The electronics of a firefighting robot sit in a steel hull under a flat, removable 4 mm aluminium lid, and this part must keep spray out of the joint (IP65) while the pressure inside swings by 1.2 kPa. Measured from the lid's centre, the lid reaches x ±482 and y ±255 mm with 3 mm corners, and the hull rim under its edge is 33 mm wide round an opening with 12 mm corners. M6 screws pass at x -465, -95, 45, 185, 325 and 465 with y ±238, and at (-465, ±80); M8 screws pass at x -375, -290 and -205 with y ±238, and at (465, ±80); round each lies a steel washer 1.6 mm thick, 12 mm across for M6 and 16 for M8, which sets the gap; 100 are needed a year.

The washers fix the gap at 1.6 mm, so the seal has to be soft enough to close that far under a thin lid. I choose closed-cell EPDM foam, 2.5 mm thick: it is squeezed by 0.9 mm, or 36%, while the washers take the screws' force.

It is one frame with the outline of the lid and the opening of the rim, so there are no butt joints to leak. At 100 a year a cutting die of this size isn't worth making, and the laser cuts it from sheet.

The screw holes are 11.6 and 15.6 mm, 0.4 less than the washers. The foam therefore grips the washers, and they stay in place when the lid is lifted. Beside the larger holes, 8.2 mm of unbroken foam remains on the inner side as the sealing path.

CAD program (CadQuery, mm):

```python
"""Lid gasket. The lid's centre lies at x = 70, y = 0."""

import cadquery as cq

SIDES = (-1, 1)  # left, right
HULL_HALF = 255
HULL_REAR = 552
LID_FRONT = -412
RIM_W = 33
LID_GASKET_T = 2.5
WASHERS = {6: (6.4, 12), 8: (8.4, 16)}
SCREW_ROW = HULL_HALF - 17
LID_SCREWS = [*((x, s * SCREW_ROW) for x in (LID_FRONT + 17, -25, 115, 255, 395, HULL_REAR - 17) for s in SIDES), *((LID_FRONT + 17, s * 80) for s in SIDES)]
PAN_X = -220
BRIDGE_SCREWS = [(PAN_X + x, s * SCREW_ROW) for x in (-85, 0, 85) for s in SIDES]
SADDLE_SCREWS = [(HULL_REAR - 17, s * 80) for s in SIDES]


def slab(w, h, t, r):
    return (
        cq.Workplane("XY")
        .center((HULL_REAR + LID_FRONT) / 2, 0)
        .rect(w, h)
        .extrude(t)
        .edges("|Z")
        .fillet(r)
    )


RIM_SCREWS = {6: LID_SCREWS, 8: BRIDGE_SCREWS + SADDLE_SCREWS}

lid_outline = slab(HULL_REAR - LID_FRONT, 2 * HULL_HALF, LID_GASKET_T, 3)
lid_opening = slab(HULL_REAR - LID_FRONT - 2 * RIM_W, 2 * (HULL_HALF - RIM_W), LID_GASKET_T, 12)

gasket = lid_outline.cut(lid_opening)
for d, places in RIM_SCREWS.items():
    holes = cq.Workplane("XY").pushPoints(places).circle((WASHERS[d][1] - 0.4) / 2).extrude(LID_GASKET_T)
    gasket = gasket.cut(holes)  # the washers stay in them

result = gasket
```
